The first joint of a 20 kg robot arm has to stand on a flat aluminium plate, with its mounting face 83 mm above it. You are designing the piece between them, 200 a year.

Below, from the arm's vertical axis: eight M10 threads on a 130 mm circle, two 8 mm dowels on the same circle, left and right of the axis and midway between threads, and a locating recess 100 mm wide and 4 mm deep.

Above: the joint ends in a 180 mm flange with a 159.9 mm spigot, less than 24 mm long. The spigot has twelve radial M6 threads, 12 mm below the flange, and the flange has a 4.1 mm dowel hole at 84.5 mm radius, at the rear and midway between two threads. A 1 mm plastic band will cover the screws and should end flush.

Three leads and an air hose, each up to 6 mm, come from the rear 30 mm above the plate and turn up the middle. At an emergency stop the arm bends the piece with 1,140 N m.

Everything here is round about one axis, so I turn it from hollow bar in 6061-T6. Hollow bar spares drilling the middle from solid, but its bore must stay within the floor's 80 mm hole. Above the floor that saves at most (80 / 160)² = a quarter of what the 160 mm bore takes out; the rest is turned away. At 200 a year a casting pattern is not needed.

The top is a socket of 160 mm bore, which runs on down to the floor, with twelve countersunk holes for the radial screws. Its outside is turned down to 178 mm over the top 24 mm, so the band ends flush. In this 9 mm wall, 1,140 N m gives under 10 MPa, even with the screw holes taken out.

A 15 mm floor takes eight M10 screws. The most loaded one sees about 4 × 1,140 / (8 × 0.13) = 4.4 kN. A 99.9 mm pilot, 3 mm high, centres the foot in the plate's recess, and two 8.03 mm holes fit the dowels.

The leads and hose enter through a 26 mm hole in the rear wall, 30 mm up, where the inside is open for their turn upward.

The model, in build123d:

```python
"""Arm foot. z = 0 is its top face, which carries the joint's flange; the plate lies at z = -83, and x points to the rear."""

import math
from collections import namedtuple
from dataclasses import dataclass
from build123d import *

CLEAR = {3: 3.4, 4: 4.5, 5: 5.5, 6: 6.6, 8: 9, 10: 11, 12: 13.5, 16: 17.5}
LEAD_IN = 0.5
EDGE_BREAK = 0.3  # on cut edges that a hand meets
SLIP = 0.1  # play of a pilot, taken off the shaft
ROOF_Z = 1165
ARM_PLATE_Z = ROOF_Z + 25
ARM_PLATE_T = 30
FOOT_PCD, FOOT_SCREWS, FOOT_PILOT, FOOT_FLOOR = 130, 8, 100, 15
DOWEL_PLAY, FOOT_PORT_D = 0.03, 26
SHOULDER_Z = 1402
BAND_T, SINK, BOARD_T, CABLE_PLATE_T = 1, 0.4, 1.6, 1.5
MID_POST, TOP_POST = 12, 8


@dataclass(frozen=True)
class Socket:
    """The end of a link that takes a spigot: radial countersunk screws and a dowel, under a band."""
    name: str
    od: float
    bore: float
    depth: float
    screw: int
    length: int
    count: int
    dowel: int

    @property
    def dowel_at(self):
        return [((self.od - 2 * BAND_T + self.bore) / 4, 0)]

    @property
    def screws(self):
        angles = [(k + 0.5) * 360 / self.count for k in range(self.count)]
        return [Rot(0, 0, a) * Pos(self.od / 2 - BAND_T - SINK, 0, -self.depth / 2) * Rot(0, 90, 0) for a in angles]


SHOULDER_SOCKET = Socket("Shoulder", 180, 160, 24, 6, 20, 12, 4)
Tee = namedtuple("Tee", "d nose wall axis reach rim slant top round")  # axis, rim, top: heights of branch, cap seam and crown
Gear = namedtuple("Gear", "size ratio od pitch spline_od spline_w ring_id race ring_w brim_t")
Bolts = namedtuple("Bolts", "pcd count m length")
Motor = namedtuple("Motor", "od bore length end_turn")
Board = namedtuple("Board", "name d hole pcd ring head lugs sockets bus motor brake")
LARGE_BOARD = Board("Large", 126, 34, 108, 56, 8, ((-42, 53), (-25, 53)), ((-9, 54),), ((20, 46), (20, 56)), 52.5, 36)
GEAR_PILOT = 1
RETAINER_T = 2.5
RING_T = 5


@dataclass(frozen=True)
class Joint:
    """One size of joint. z runs from the housing's output end to its cap, the branch lies along x."""
    name: str
    shell: Tee
    branch: Socket
    output: Socket
    gear: Gear
    outer: Bolts  # gear and motor housing to the joint housing
    inner: Bolts  # output flange and circular spline to the bearing
    seal: tuple  # bore, width
    flange: tuple  # z of its shoulder, screw seats and web; bore of its recess
    can: tuple  # motor housing: outside, thickness of its flange; shelf in the joint housing: bore, thickness
    motor: Motor
    bearing: tuple  # number, bore, outside, width
    shaft: tuple  # bore, rotor seat, collar
    tube: tuple  # cable tube: outside, bore
    tube_bearing: tuple  # in the rotor shaft, it carries the tube next to the encoders
    loom: tuple  # where hose, plus, return and bus lie in the tube
    shield: Bolts
    brake: tuple  # outside, length
    brake_bolts: Bolts
    lead: tuple  # the motor's lead: diameter and radius of its hole, its own diameter, and that of each phase where they run singly
    board: Board

    z_spline = property(lambda j: j.seal[1] + 2)
    z_ring = property(lambda j: j.z_spline + j.gear.spline_w)
    z_brim = property(lambda j: j.z_ring + j.gear.ring_w)
    z_can = property(lambda j: j.z_brim + j.gear.brim_t)
    z_shelf = property(lambda j: j.z_can + j.can[1])
    z_seat = property(lambda j: j.z_can - GEAR_PILOT + RETAINER_T)
    z_wall = property(lambda j: j.z_seat + j.bearing[3])
    z_floor = property(lambda j: j.z_wall + 1.5)
    z_stack = property(lambda j: j.z_floor + 1 + j.motor.end_turn)
    stack = property(lambda j: j.motor.length - 2 * j.motor.end_turn)
    z_shield = property(lambda j: j.z_floor + 2 + j.motor.length)
    z_brake = property(lambda j: j.z_shield + j.bearing[3] + 2.5)
    z_board = property(lambda j: j.z_brake + j.brake[1] + 9)
    z_plate = property(lambda j: j.z_board + BOARD_T + MID_POST)
    z_boss = property(lambda j: j.z_plate + CABLE_PLATE_T + TOP_POST)
    z_tube = property(lambda j: j.flange[2] + 1.5)
    z_mouth = property(lambda j: j.z_board + BOARD_T + 3 + RING_T)
    z_tail = property(lambda j: j.z_board - 3)
    nose = property(lambda j: j.bearing[1] - 1)
    tube_seal = property(lambda j: j.seal[1] - 1)


SHOULDER = Joint("Shoulder", Tee(204, 197, 6, 92, 171, 170, 12, 224, 20), SHOULDER_SOCKET, SHOULDER_SOCKET,
                 Gear(45, 160, 190, 114, 156, 22, 120, 155, 30, 4), Bolts(178, 12, 6, 50), Bolts(136, 12, 8, 50), (180, 5), (-7, -7, -6, 116), (146, 8, 164, 16),
                 Motor(130, 76, 54, 8), (6909, 45, 68, 12), (33, 50, 56), (30, 26), (6706, 30, 37, 4), ((0, 6), (-4, -6), (4, -6), (9, 0)),
                 Bolts(138, 3, 4, 20), (98, 21), Bolts(88, 3, 4, 25), (11.5, 57, 9.3, 4.2), LARGE_BOARD)
FOOT_H = SHOULDER_Z - SHOULDER.shell.axis + SHOULDER.flange[0] - ARM_PLATE_Z - ARM_PLATE_T


def sin(degrees):
    return math.sin(math.radians(degrees))


def cos(degrees):
    return math.cos(math.radians(degrees))


def circle_of(count, pcd, start=0):
    return [(pcd / 2 * cos(start + 360 * k / count), pcd / 2 * sin(start + 360 * k / count)) for k in range(count)]


def outline(points, plane=Plane.XY):
    """A sketch through (u, v) or (u, v, corner radius)."""
    flat = [p[:2] for p in points]
    if sum(a[0] * b[1] - b[0] * a[1] for a, b in zip(flat, flat[1:] + flat[:1])) < 0:
        flat.reverse()
    with BuildSketch(plane) as sketch:
        Polygon(*flat, align=None)
        for u, v, radius in (p for p in points if len(p) == 3 and p[2]):
            fillet(sketch.vertices().sort_by_distance((u, v, 0))[0], radius)
    return sketch.sketch


def turned(profile, mode=Mode.ADD):
    """Revolves (radius, z) points about z."""
    revolve(outline(profile, Plane.XZ), Axis.Z, mode=mode)


def rods(d, z0, z1, at=((0, 0),), place=Location(), mode=Mode.ADD):
    with Locations(*[place * Pos(x, y, (z0 + z1) / 2) for x, y in at]):
        Cylinder(d / 2, abs(z1 - z0), mode=mode)


def holes(d, z0, z1, at=((0, 0),), place=Location()):
    rods(d, z0, z1, at, place, Mode.SUBTRACT)


def countersunk(m, depth, places, sunk=0.0):
    """Seats for ISO 10642 heads; each place is the middle of a head's top face."""
    head = 1.12 * m
    with BuildPart(mode=Mode.PRIVATE) as cutter:
        turned([(0, sunk + 1), (head + sunk + 1, sunk + 1), (CLEAR[m] / 2, CLEAR[m] / 2 - head), (CLEAR[m] / 2, -depth), (0, -depth)])
    add([cutter.part.moved(p) for p in places], mode=Mode.SUBTRACT)


def frame(origin, z, x):
    return Location(Plane(origin, x_dir=x, z_dir=z))


X = Vector(1, 0, 0)
Y = Vector(0, 1, 0)
ALONG_X = frame((0, 0, 0), X, Y)  # holes along x, at (y, z)


def socket_holes(s, place=Location()):
    countersunk(s.screw, (s.od - s.bore) / 2 + 1, [place * p for p in s.screws], SINK)
    holes(s.dowel, -2 * s.dowel, 0, s.dowel_at, place)


def socket_outside(s):
    return [(s.bore / 2, -LEAD_IN), (s.bore / 2 + LEAD_IN, 0), (s.od / 2 - BAND_T, 0), (s.od / 2 - BAND_T, -s.depth), (s.od / 2 - EDGE_BREAK, -s.depth),
            (s.od / 2, -s.depth - EDGE_BREAK)]


def arm_foot_profile():
    s, low, pilot = SHOULDER_SOCKET, -FOOT_H, (FOOT_PILOT - SLIP) / 2
    return [*socket_outside(s), (s.od / 2, low + EDGE_BREAK), (s.od / 2 - EDGE_BREAK, low), (pilot, low), (pilot, low - 2.5), (pilot - LEAD_IN, low - 3), (40, low - 3),
            (40, low + FOOT_FLOOR), (s.bore / 2, low + FOOT_FLOOR)]


FOOT_PORT_Z = FOOT_FLOOR + 15

with BuildPart() as part:
    turned(arm_foot_profile())
    socket_holes(SHOULDER_SOCKET)
    holes(CLEAR[10], -FOOT_H, FOOT_FLOOR - FOOT_H, circle_of(FOOT_SCREWS, FOOT_PCD, 180 / FOOT_SCREWS))
    holes(8 + DOWEL_PLAY, -FOOT_H, FOOT_FLOOR - FOOT_H, circle_of(2, FOOT_PCD, 90))
    holes(FOOT_PORT_D, 70, 95, [(0, FOOT_PORT_Z - FOOT_H)], ALONG_X)  # for cable and hose

result = part.part
```
